Inside a survey drone's slim tail boom, two pushrods work the tail. This frame keeps the boom in shape and the rods from bowing. Heights are from the ground, widths from the middle plane.

- Boom's inner section: egg-shaped, about 56 mm wide and 59 high, from 170 to 229, widest at 199; formed ASA shell in two halves. The hollow fin below opens into its belly, about 14 mm wide, in the middle.
- Carbon tube, 8 mm, at height 196 in the middle; it must slide, as the shell grows with heat.
- Two carbon pushrods, 4 mm outside and 2 inside, at 7.5 either side and height 208; each pushes up to 200 N, with its servo stalled at full travel.
- The rods are threaded in from behind, held 1.3 mm lower and 1.3 mm further inward, with a nut 5.8 across its corners.
- Next rod supports: 230 mm ahead, 216 behind.
- Four motor leads, up to 2.6 mm each, at height 182.
- 200 a year.

The rods settle whether this frame is needed. Without it the free length is 446 mm, and a 4 x 2 carbon tube buckles there at about 60 N. With it the longest bay is 230 mm and the limit is some 220 N, against 200 in a stall: a thin margin, to be tested.

A flat plate does all the jobs, so I rout it from 2 mm phenolic laminate, cut to the boom's inner section with a thin glue line all round, except over the fin's mouth. The tube slides in an 8.2 mm hole. The rod holes are 8 mm, centred midway between the rod's working place and its place while it is threaded in, 6.85 from the middle at height 207.35. The nut passes with about 0.2 mm to spare, and the rod runs with 1 mm clear. A 22 x 11 mm window with round corners lets the leads through and leaves 4.4 mm of plate under the tube's hole.

CAD program (CadQuery, mm):

```python
"""Boom former, drawn lying flat: the plate's width lies along the X axis, its height above the ground along Y, and Z runs aft from the front face.

The names x, y and z below are the boom's: x is the distance from the nose, y that from the middle plane, and z the height.
"""

import math
import cadquery as cq

SIDES = (-1, 1)  # left, right
PLATE = 2
HULL_WALL = 1.2
FRAME_DEPTH = HULL_WALL + 0.12  # bonded frames lie so far under the skin
THRUST_Z = 197  # axis of the tail cone and the pusher
CONE_R = 18
HULL = [  # x, half width, belly, back, height of the widest line
    (0, 0, 205, 205, 205), (8, 11, 195, 215, 205), (25, 22, 189, 228, 208), (60, 39, 181, 249, 213),
    (110, 56, 173, 274, 219), (180, 74, 166, 303, 225), (260, 88, 162, 327, 228), (350, 97, 160, 344, 228),
    (440, 101, 159, 350, 225), (530, 100, 159, 344, 223), (620, 92, 159, 328, 219), (700, 79, 160, 309, 215),
    (800, 60, 162, 284, 210), (900, 45, 164, 261, 205), (1000, 34, 167, 242, 201), (1120, 27, 170, 226, 198),
    (1250, 22, 175, 219, THRUST_Z), (1350, CONE_R, THRUST_Z - CONE_R, THRUST_Z + CONE_R, THRUST_Z),
    (1420, CONE_R, THRUST_Z - CONE_R, THRUST_Z + CONE_R, THRUST_Z)]
BELLY_FULLNESS = [(0, 2), (180, 2.4), (650, 2.4), (1000, 2), (1420, 2)]  # 2 is an ellipse
FORMERS = (850, 1080)
TAIL_Z = 196
LEVER_Y = 7.5
LEVER_R = 12
GUIDE_D, LINK_SHIFT = 8, 1.3  # a link moves so far down and inward in its guides, to pass through the tail cone
SPINE_HOLE = 8.2
ROD_Z = TAIL_Z + LEVER_R


def between(rows, x, key=float):
    """The row at x, on curves that pass through the given rows and never overshoot them."""
    us = [key(r[0]) for r in rows]
    k = min(max(sum(u <= key(x) for u in us) - 1, 0), len(rows) - 2)
    h = us[k + 1] - us[k]
    t, row = (key(x) - us[k]) / h, [x]
    for i in range(1, len(rows[0])):
        before, here, after = ((rows[j + 1][i] - rows[j][i]) / (us[j + 1] - us[j]) for j in (max(k - 1, 0), k, min(k + 1, len(rows) - 2)))
        p, q = (2 * a * here / (a + here) if a * here > 0 else 0 for a in (before, after))
        row.append((1 + 2 * t) * (1 - t) ** 2 * rows[k][i] + t * t * (3 - 2 * t) * rows[k + 1][i] + h * t * (1 - t) * ((1 - t) * p - t * q))
    return row


def steps(a, b, count):
    return [a + (b - a) * k / (count - 1) for k in range(count)]


def oval(half, low, high, mid, angle, full=2):
    """(y, z) on an egg-shaped section; angle 0 is its widest line."""
    c, s = math.cos(angle), math.sin(angle)
    r = (abs(c) ** full + abs(s) ** full) ** (-1 / full) if s < 0 else 1
    return half * c * r, mid + s * r * (high - mid if s > 0 else mid - low)


def hull_point(x, degrees, depth=0):
    """A point of the fuselage's section at x, lying depth under the skin."""
    def skin(x, a):
        return cq.Vector(x, *oval(*between(HULL, x, math.sqrt)[1:], math.radians(a), between(BELLY_FULLNESS, x)[1]))

    if not depth:
        return skin(x, degrees)
    normal = (skin(x, degrees + 0.5) - skin(x, degrees - 0.5)).cross(skin(x + 0.1, degrees) - skin(x - 0.1, degrees)).normalized()
    return skin(x, degrees) - cq.Vector(0, normal.y, normal.z) * (depth / (1 - normal.x ** 2))


def bulkhead_outline(x):
    """Points (y, z) around the fuselage's inner section that a plate standing at x fits."""
    middle = between(HULL, x)[4]
    right = [min(((p.y, p.z) for p in (hull_point(u, a, FRAME_DEPTH) for u in (x, x + PLATE))), key=lambda p: math.hypot(p[0], p[1] - middle))
             for a in steps(-90, 90, 17)]
    return right + [(-y, z) for y, z in right[-2:0:-1]]


TAIL_GUIDES = [(0, TAIL_Z, SPINE_HOLE), *((s * (LEVER_Y - LINK_SHIFT / 2), ROD_Z - LINK_SHIFT / 2, GUIDE_D) for s in SIDES)]  # the spine and the pushrods slide in them
x = FORMERS[1]
windows = [(0, 182, 22, 11, 5)]
holes = TAIL_GUIDES

outline = bulkhead_outline(x)
plate = (
    cq.Workplane("XY")
    .spline(outline, periodic=True, parameters=list(range(len(outline) + 1)), makeWire=True)
    .extrude(PLATE)
)
for y, z, width, height, corner in windows:
    plate = plate.cut(cq.Workplane("XY").center(y, z).rect(width, height).extrude(PLATE).edges("|Z").fillet(corner))
for y, z, d in holes:
    plate = plate.cut(cq.Workplane("XY").center(y, z).circle(d / 2).extrude(PLATE))

result = plate
```
